- Closes the back of a mains-powered bench instrument. Datum: x from the middle, z up from the bench.
- Room, inside cast covers that end at z 12: x = ±206, up to z 563, top corners rounded 8 mm.
- Two frame plates take M4 screws at x = ±175, z 19 and 254. A cast top cover, which may shrink by 0.3%, takes M4 at x = ±140, z 550.
- A mains inlet at (-160, 434) needs an opening of 27.5 x 47.5 mm and snaps into 1.5 mm sheet.
- A USB-B socket sits at (20, 280).
- An 80 mm fan at (110, 470), with holes on a 71.5 mm square, moves 64 m³/h. Air needs a second way through the panel.
- Earth leads end in M4 rings at (-145, 500) and (-170, 500).
- Hands touch the edges, and the surface is wiped with ethanol.
- The deburring tumbler takes 300 mm at most.
- 200 a year.

A flat sheet does all of this: 410 x 550 mm, cut by laser, with no bends. The inlet's snaps settle the thickness at 1.5 mm. At that thickness steel is three times as stiff as aluminium, which helps when a plug is pushed in.

- **Air:** 22 slots of 4 x 60 mm give about 5200 mm². The fan's grille has nine 5 mm slots, about 2700 mm², so the vents choke the flow less than the grille. Slots this narrow keep fingers off the blades.
- **Top holes:** 0.3% of 280 mm is 0.84 mm, or 0.42 mm a side. The holes are slots with 1 mm of play each way, so the screws still meet a shrunken cover.
- **Width:** the same 0.3% brings the cover's sides in from 206 to 205.4 mm from the middle. A panel drawn with 0.5 mm of gap would reach 205.5 mm and jam by about 0.1 mm a side. This one is drawn with 1 mm, so it is 410 mm wide and keeps 0.4 mm a side in a shrunken cover.
- **Earth:** two 4 mm holes take pressed-in studs. The paint insulates, so it is masked there.
- **Edges:** the panel is too long for the tumbler. A brush breaks the outline and the openings by 0.3 mm before coating.

The part in CadQuery (millimetres):

```python
"""Rear panel, drawn flat: y is the height above the bench, and z runs inward from the outer face."""

import cadquery as cq

SIDES = (-1, 1)
CLEAR = {3: 3.4, 4: 4.5, 5: 5.5}
EDGE_BREAK = 0.3  # on cut edges that a hand meets, where the piece is too long for the tumbler


def grid(x, y, dx, dy):
    """The points dx and dy to each side of (x, y)."""
    return sorted({(x + i * dx, y + j * dy) for i in SIDES for j in SIDES})


HALF = 210
SKIRT = 12
SKIN = 4
PLATE = 8
BASE_TOP = 23
BRIDGE_TOP = 258
REAR_T = 1.5
EDGE_SCREWS = (-175, 175)
TOP_SCREWS = grid(0, 550, 140, 0)
STANDOFF = 15
FAN_AT = (110, 470)
INLET_AT = (-160, 434)
EARTHS = [(-145, 500), (-170, 500)]
USB_X = 20

deburred = True

panel = (
    cq.Workplane("XY")
    .moveTo(0, (SKIRT + 562) / 2)
    .rect(2 * (HALF - SKIN - 1), 562 - SKIRT)  # 1 mm of gap a side, as the cast cover may shrink by 0.6
    .extrude(REAR_T)
    .edges("|Z and <Y")
    .fillet(2)
    .edges("|Z and >Y")
    .fillet(9)
)

# IEC 60320 C14 inlet
panel = panel.pushPoints([INLET_AT]).rect(27.5, 47.5).cutBlind(REAR_T)

# USB-B
usb = (
    cq.Workplane("XY")
    .moveTo(USB_X, BRIDGE_TOP + STANDOFF + 7)
    .rect(16, 15)
    .extrude(REAR_T)
    .edges("|Z")
    .fillet(1)
)
panel = panel.cut(usb)

panel = (
    panel.pushPoints([(-60 + 9 * (i - 10.5), 340) for i in range(22)])
    .slot2D(60, 4, 90)
    .cutBlind(REAR_T)
)
for x in range(-32, 33, 8):
    panel = (
        panel.pushPoints([(FAN_AT[0] + x, FAN_AT[1])])
        .slot2D(2 * round((38 ** 2 - x ** 2) ** 0.5), 5, 90)
        .cutBlind(REAR_T)
    )

if deburred:
    panel = panel.faces("|Z").edges().chamfer(EDGE_BREAK)

panel = (
    panel.pushPoints([(x, z - PLATE / 2) for x in EDGE_SCREWS for z in (BASE_TOP, BRIDGE_TOP)])
    .circle(CLEAR[4] / 2)
    .cutBlind(REAR_T)
    .pushPoints(TOP_SCREWS)
    .slot2D(2 + CLEAR[4], CLEAR[4])
    .cutBlind(REAR_T)
    .pushPoints(grid(*FAN_AT, 35.75, 35.75))
    .circle(5.8 / 2)
    .cutBlind(REAR_T)
    .pushPoints(EARTHS)
    .circle(4 / 2)
    .cutBlind(REAR_T)
)

result = panel
```
